Design the bladed wheel for a 60 mm fan: about 350 Pa at no flow, 12,000 rpm anticlockwise seen from the inlet, 200,000 a year. Heights are from the outlet face, air going down.

The duct is 57.1 mm at height 0 and widens evenly to 57.9 mm at 38. Struts end at 7 and the fixed motor base, 35 mm across, at 10.5; leave a gap over its rim for cooling air.

The wheel is fixed on a steel cup, 32 mm outside, 30 inside, 1 mm thick, closed at height 35 and open at 13. Its closed end has a 5.5 mm centre hole for a riveted bush with a 6.5 mm head, and on a 20 mm circle five 2.5 mm holes for your fixing and five 3 mm air holes between them. A magnet of 27 mm bore is glued inside the cup and needs a stop at height 28. Within it stands the fixed stator, 26 mm across up to height 27 and 24.4 mm up to 29.6, with a 12 mm collar up to 33.2.

It must be possible to balance it. Air is 40 °C, plastic V-0.

PBT-GF30 V0 stays stiff when warm and keeps the tips off the duct. I mould it over the cup, so no separate fixing is needed.

There are five blades, each spanning 62° of its 72° share. They do not overlap along the axis, so the mould can part along their edges. At 56.2 mm across, the tips clear the duct by 0.6 to 0.8 mm.

The hub is 35 mm, which leaves about 1.5 mm of plastic round the cup at the bottom. It starts at height 12, 1.5 mm above the motor base, and cooling air enters there.

Plastic flows through the five 2.5 mm holes and forms 4 mm heads inside, which lock the wheel to the cup. From the heads it runs on to five rests that stop the magnet at 28.

The top has a 9 mm eye for the bush, 3.6 mm holes over the cup's air holes, and ten pockets for balancing putty, 3 mm across and 1.5 mm deep, down to the cup. A rotor of about 47 g that is 0.02 mm off centre needs 0.9 g·mm. Each pocket holds 10.6 mm³, about 21 mg, and five side by side correct 0.84 g·mm; the rest is within the 0.24 g·mm that balance grade G 6.3 allows. Pockets 2 mm across and 0.6 mm deep would correct only 0.15 g·mm.

CAD program (CadQuery, mm):

```python
"""Impeller. Here z = 0 is the hub's lower edge, 12 mm above the fan's outlet face; the inlet is up."""

from math import radians, tan
import cadquery as cq

DRAFT = 0.6
FAN = 60
HUB_D, HUB_Z, HUB_H, HUB_R, HUB_EYE, KEY_HEAD, KEY_HEAD_H = 35, 12, 24.5, 3.5, 9, 4, 1
BLADES, ROTOR_D, BLADE_SPAN, BLADE_H, CAMBER, BLADE_LEAN = 5, 56.2, 62, 20.5, 0.3, 3
BLADE_TAIL, BLADE_NOSE, ROOT_SWELL, TIP_SWELL, HUB_DRAFT = 1.3, 0.9, 1.6, 0.8, 1  # along the axis; the edges are as thin as will fill
COOL_D, PUTTY_D, PUTTY_H, PUTTY_CIRCLE, REST_W = 3, 3, 1.5, 24.5, 1.5
TUBE_Z = 3
TUBE_L = 24
SPRING_L = 4
BUSH_H = 3
CUP_ID, CUP_T, CUP_H, CUP_R, KEYS, KEY_D, KEY_CIRCLE = 30, 1, 22, 2, 5, 2.5, 20
MAGNET_ID = 27
MAGNET_H = 14
STACK = 12
STATOR_Z = 15
SPRING_Z = TUBE_Z + TUBE_L
BUSH_Z = SPRING_Z + SPRING_L
CUP_TOP = BUSH_Z + BUSH_H + CUP_T
MAGNET_Z = STATOR_Z + (STACK - MAGNET_H) / 2


def blade_stations():
    """From trailing to leading edge: the share of the chord, and a plane through the camber line."""
    for s in [k / 6 for k in range(7)]:
        turned = cq.Location((0, 0, BLADE_H * (s + CAMBER * s * (1 - s))), (0, 0, 1), s * BLADE_SPAN)
        yield s, cq.Plane(turned * cq.Location((0, 0, 0), (1, 0, 0), 90 + BLADE_LEAN))


def around(shape):
    """One copy of the shape for each blade."""
    return cq.Workplane("XY").polarArray(0, 0, 360, BLADES).eachpoint(lambda loc: shape.moved(loc))


def under_blades(reach):
    """What lies under the blades' camber lines, out to reach."""
    sections = [
        cq.Workplane(plane).moveTo(CUP_ID / 2, -HUB_H).rect(reach - CUP_ID / 2, HUB_H, centered=False).val()
        for s, plane in blade_stations()
    ]
    return around(cq.Solid.makeLoft(sections))


def cup_keys():
    """The impeller is moulded over the cup: headed keys pass through its holes, and run on to rests for the magnet."""
    floor = cq.Workplane("XY", origin=(0, 0, CUP_T))
    heads = floor.polarArray(KEY_CIRCLE / 2, 0, 360, KEYS).circle(KEY_HEAD / 2).extrude(KEY_HEAD_H)
    ribs = (
        cq.Workplane("XY", origin=(0, 0, CUP_T))
        .polarArray(KEY_CIRCLE / 2, 0, 360, KEYS)
        .rect((CUP_ID - KEY_CIRCLE) / 2, REST_W, centered=(False, True))
        .extrude(KEY_HEAD_H)
    )
    # The rests are widest at the cup's floor
    rest_h = CUP_TOP - MAGNET_Z - MAGNET_H - CUP_T
    flare = rest_h * tan(radians(DRAFT))
    rests = (
        cq.Workplane("XY", origin=(0, 0, CUP_T))
        .polarArray(MAGNET_ID / 2 - flare, 0, 360, KEYS)
        .rect(2 * REST_W + 2 * flare, REST_W + 2 * flare, centered=(False, True))
        .extrude(rest_h, taper=DRAFT)
    )
    pins = cq.Workplane("XY").polarArray(KEY_CIRCLE / 2, 0, 360, KEYS).circle(KEY_D / 2).extrude(CUP_T)
    return heads.union(ribs).union(rests).intersect(cup_form(0)).union(pins)


def cup_form(skin, height=CUP_H):
    """The cup's inside (skin 0) or outside (skin CUP_T), mouth up."""
    return (
        cq.Workplane("XY", origin=(0, 0, CUP_T - skin))
        .circle(CUP_ID / 2 + skin)
        .extrude(height - CUP_T + skin)
        .edges("<Z")
        .fillet(CUP_R + skin)
    )


def in_hub(shape):
    """Turn a shape from the cup's frame, mouth up, to its place in the hub."""
    return shape.rotate((0, 0, 0), (1, 0, 0), 180).translate((0, 0, CUP_TOP - HUB_Z))


sections = []
for s, plane in blade_stations():
    swelling = 2.6 * s * (1 - s) ** 0.5  # thickest a third behind the nose
    root, tip = [(BLADE_TAIL * (1 - s) + BLADE_NOSE * s + swell * swelling) / 2 for swell in (ROOT_SWELL, TIP_SWELL)]
    sections.append(
        cq.Workplane(plane)
        .polyline([(HUB_D / 2 - 1, -root), (ROTOR_D / 2 + 1, -tip), (ROTOR_D / 2 + 1, tip), (HUB_D / 2 - 1, root)])
        .close()
        .val()
    )
blade = cq.Solid.makeLoft(sections)
lean = HUB_H * tan(radians(HUB_DRAFT))

# Under the blades the hub is drafted downward, elsewhere upward
skirt = cq.Workplane(obj=cq.Solid.makeCone(HUB_D / 2 + 0.05, HUB_D / 2 + 0.05 + lean, HUB_H))
hub = cq.Workplane(obj=cq.Solid.makeCone(HUB_D / 2, HUB_D / 2 - lean, HUB_H)).edges(">Z").fillet(HUB_R)
impeller = (
    skirt.intersect(under_blades(FAN / 2))
    .union(hub)
    .union(around(blade))
    .intersect(cq.Workplane("XY").circle(ROTOR_D / 2).extrude(HUB_H))
    .cut(in_hub(cup_form(CUP_T, HUB_H)))
    .union(in_hub(cup_keys()))
)

# Holes let air through the motor; pockets take the balancing putty
impeller = (
    impeller.cut(cq.Workplane("XY").circle(HUB_EYE / 2).extrude(HUB_H))
    .copyWorkplane(cq.Workplane("XY", origin=(0, 0, HUB_H)))
    .polarArray(KEY_CIRCLE / 2, 180 / KEYS, 360, KEYS)
    .hole(COOL_D + 0.6, HUB_Z + HUB_H - CUP_TOP)
    .polarArray(PUTTY_CIRCLE / 2, 90 / KEYS, 360, 2 * KEYS)
    .hole(PUTTY_D, PUTTY_H + CUP_T / 2)  # the cup is their floor, rounded edge and all
)

result = impeller
```
